Two small motors lie end to end across the rear of a classroom robot car, and this part covers them so that fingers and lint stay off their encoders; it must hold itself on the motors and come off by hand. Measured along the motors' shared axis from the car's middle, each encoder fills 9 to 14 mm, each 33 mm can runs from 14 to 36 mm, and a 37 mm gearbox begins there; each encoder also has a socket tab, 18 mm wide, that reaches 24 mm from the axis, forward and 10° down. A floor plate lies 19 mm below the axis, and a circuit board ends 19.5 mm ahead of it, with its underside 7 mm above it, so the part arrives from behind and above, at 45°; it carries only its own weight and the jolts of indoor driving, 2,000 are needed a year, and no mould is available for it.

The part has to grip two cans, leave room for two socket tabs and go on from one side, so it is an open clip. Printing needs no tool, and PETG bends without cracking. It is printed standing on its end: the layers then run round the clip, and opening it doesn't pull them apart.

The bore is 32.4 mm, 0.6 under the cans, so the clip stays sprung and grips. The wall is 1.6 mm. The mouth is 31.2 mm wide and must open to 33 as it passes the cans; its lips flare by 0.9 mm a side to start them.

The mouth points forward and down, opposite to the side that the clip arrives from. It spans about 149° of the bore, 74° to each side of its middle. The tabs need about 68° and point 35° above that middle, so they reach 69° and both sockets stay free, by about 0.6 mm at the flared lip. The length of 71.4 mm covers both cans and leaves 0.3 mm to each gearbox.

The mouth leaves the encoders open on its side. The floor plate and the circuit board come within 3 mm of the clip, too close for a finger, but lint can drift in through the open 149°, which the clip alone can't keep off. So each encoder has a cap of its own under the clip, 32 mm across and 6.5 mm deep: 5 for the encoder, 0.5 to clear its turning magnet and 1 for the closed end. The cap's rim stands on the can's end, and a notch in it leaves 0.2 mm round the tab. Three ribs in the 30.4 mm bore press 0.1 mm into the edge of the encoder's 30 mm round board, so that the cap can't slide off into the gap between the motors. Only the thin wall behind the ribs bends, so the cap goes on and comes off by hand; a bore tight all round would be too stiff for that. Both caps are printed in one with the clip, on their closed ends beside its foot, each joined to it by a strip 2 mm wide and 0.4 thick. The strips are cut off flush before fitting; they meet the caps on the notch's side, so a stub left there stands in the mouth and not under the clip. The caps go on after both motors are screwed in: the second motor needs 15.5 mm of the 18 mm between the encoders to bring its shaft in, and two caps would take 3 mm of that gap where only 2.5 is to spare. The model below is the whole print, with both caps still on their strips.

The part in FreeCAD (millimetres):

```python
"""Motor sleeve, printed in one with the encoders' two caps. z runs along the motors' axis from one end of the clip, so the car's middle is at z = 35.7; the mouth faces +x."""

import math
import FreeCAD as App
import Part
from FreeCAD import Vector

GEARBOX_D = 37
CAN_D = 33
SLEEVE_L = 71.4
SLEEVE_MOUTH = 31.2
SLEEVE_BORE, SLEEVE_WALL = CAN_D - 0.6, 1.6  # as printed: sprung open by the cans, the clip grips them with about 20 N mm
ENCODER_T, TAB_W = 1.2, 18  # the encoder's board and its tab
CAP_D, CAP_L, CAP_FLOOR = 32, 6.5, 1
CAP_BORE, CAP_GRIP = 30.4, 29.8  # CAP_GRIP: across the ribs, which hold the encoder's 30 mm board
STRIP_L, STRIP_W, STRIP_T = 1, 2, 0.4  # from the clip to each cap; cut off before fitting


def outline(points):
    """A face through corners (x, y)."""
    corners = [Vector(x, y, 0) for x, y in points]
    return Part.Face(Part.makePolygon(corners + corners[:1]))


def both_sides(half):
    """Corners of one side, and their mirror image across the x axis."""
    return half + [(x, -y) for x, y in reversed(half)]


sleeve = Part.makeCylinder(SLEEVE_BORE / 2 + SLEEVE_WALL, SLEEVE_L)
sleeve = sleeve.cut(Part.makeCylinder(SLEEVE_BORE / 2, SLEEVE_L))
lip = math.sqrt(SLEEVE_BORE ** 2 - SLEEVE_MOUTH ** 2) / 2
mouth = outline(both_sides([(0, SLEEVE_MOUTH / 2), (lip + 0.6, SLEEVE_MOUTH / 2), (lip + 2.6, SLEEVE_MOUTH / 2 + 1), (lip + 2.6, GEARBOX_D), (GEARBOX_D, GEARBOX_D)]))
sleeve = sleeve.cut(mouth.extrude(Vector(0, 0, SLEEVE_L)))

# its closed end is at z = 0, with the tab's notch and the strip toward -x
cap = Part.makeCylinder(CAP_D / 2, CAP_L)
pocket = Part.makeCylinder(CAP_BORE / 2, CAP_L - CAP_FLOOR, Vector(0, 0, CAP_FLOOR))
rib = Part.makeBox(CAP_BORE - CAP_GRIP, 2, CAP_L - CAP_FLOOR, Vector(CAP_GRIP / 2, -1, CAP_FLOOR))
for angle in (0, 120, 240):
    pocket = pocket.cut(rib.rotated(Vector(0, 0, 0), Vector(0, 0, 1), angle))  # leaves the ribs
cap = cap.cut(pocket)
notch_w, notch_h = TAB_W + 0.4, ENCODER_T + 0.2
cap = cap.cut(Part.makeBox(10, notch_w, 2 * notch_h, Vector(-CAP_D / 2 - 5, -notch_w / 2, CAP_L - notch_h)))
strip = Part.makeBox(STRIP_L + 2, STRIP_W, STRIP_T, Vector(-CAP_D / 2 - STRIP_L - 1, -STRIP_W / 2, 0))  # runs 1 mm into the cap and the clip
cap = cap.fuse(strip).removeSplitter()

# one cap on each side of the clip
cap.translate(Vector(SLEEVE_BORE / 2 + SLEEVE_WALL + STRIP_L + CAP_D / 2, 0, 0))
caps = [cap.rotated(Vector(0, 0, 0), Vector(0, 0, 1), angle) for angle in (90, 270)]
printed = sleeve.multiFuse(caps).removeSplitter()

result = printed
Part.show(result)
```
